The top frame of a rover's centre module has two parallel side rails, 20 mm square, with their facing sides 560 mm apart, and four of these a year tie them together, flush above and below. An M5 screw comes through each side rail on its centre line and reaches 11.5 mm beyond the facing side. A deck sheet, a camera mast and end plates are held to its top and side faces by M5 screws on the centre lines, at places that change from site to site, and somebody may lean on the deck with 400 N at mid-span.

Fixings that move from site to site call for a groove rather than holes, so this is 20 mm slotted bar in 6063-T6, sawn square to 560 mm.

The section's 4.2 mm core hole is the right size to tap M5. I tap both ends 15 mm deep, which takes the 11.5 mm of screw with room beyond. No brackets are needed, and the end faces pull up square against the side rails.

For the person on the deck, 400 N at the middle of 560 mm gives 56 N m. The section modulus is about 760 mm³, so the stress is 74 MPa, less than half of the alloy's yield, and the bar sags about 3 mm. That is acceptable for a deck.

The part in OpenSCAD (millimetres):

```openscad
// Cross rail.

$fn = 96;
eps = 0.01;

// slotted bar 20 x 20, groove 5
BAR = 20;
SLOT_W = 5;
SLOT_LIP = 1.8;
SLOT_DEEP = 6.5;
BAR_CORE = 4.2;
DECK_W = 600;

// Plain hole, from its place along -z.
module drill(d, depth) {
    translate([0, 0, -depth])
        cylinder(d = d, h = depth + eps);
}

CROSS_L = DECK_W - 2 * BAR;

module bar_outline() {
    h = BAR / 2;
    w = SLOT_W / 2;
    lip = BAR / 2 - SLOT_LIP;
    side = [
        [h, -h], [h, -w], [lip, -w], [lip, -6], [h - 2.9, -6],
        [h - SLOT_DEEP, -2.4], [h - SLOT_DEEP, 2.4],
        [h - 2.9, 6], [lip, 6], [lip, w], [h, w]
    ];
    polygon([
        for (k = [0:3], p = side)
            [[p[0], p[1]], [-p[1], p[0]], [-p[0], -p[1]], [p[1], -p[0]]][k]
    ]);
}

module section() {
    difference() {
        bar_outline();
        circle(d = BAR_CORE);
    }
}

length = CROSS_L;

difference() {
    linear_extrude(height = length, center = true)
        section();

    // tapped ends
    for (a = [0, 180])
        rotate([a, 0, 0])
            translate([0, 0, length / 2])
                drill(5, 15);
}
```
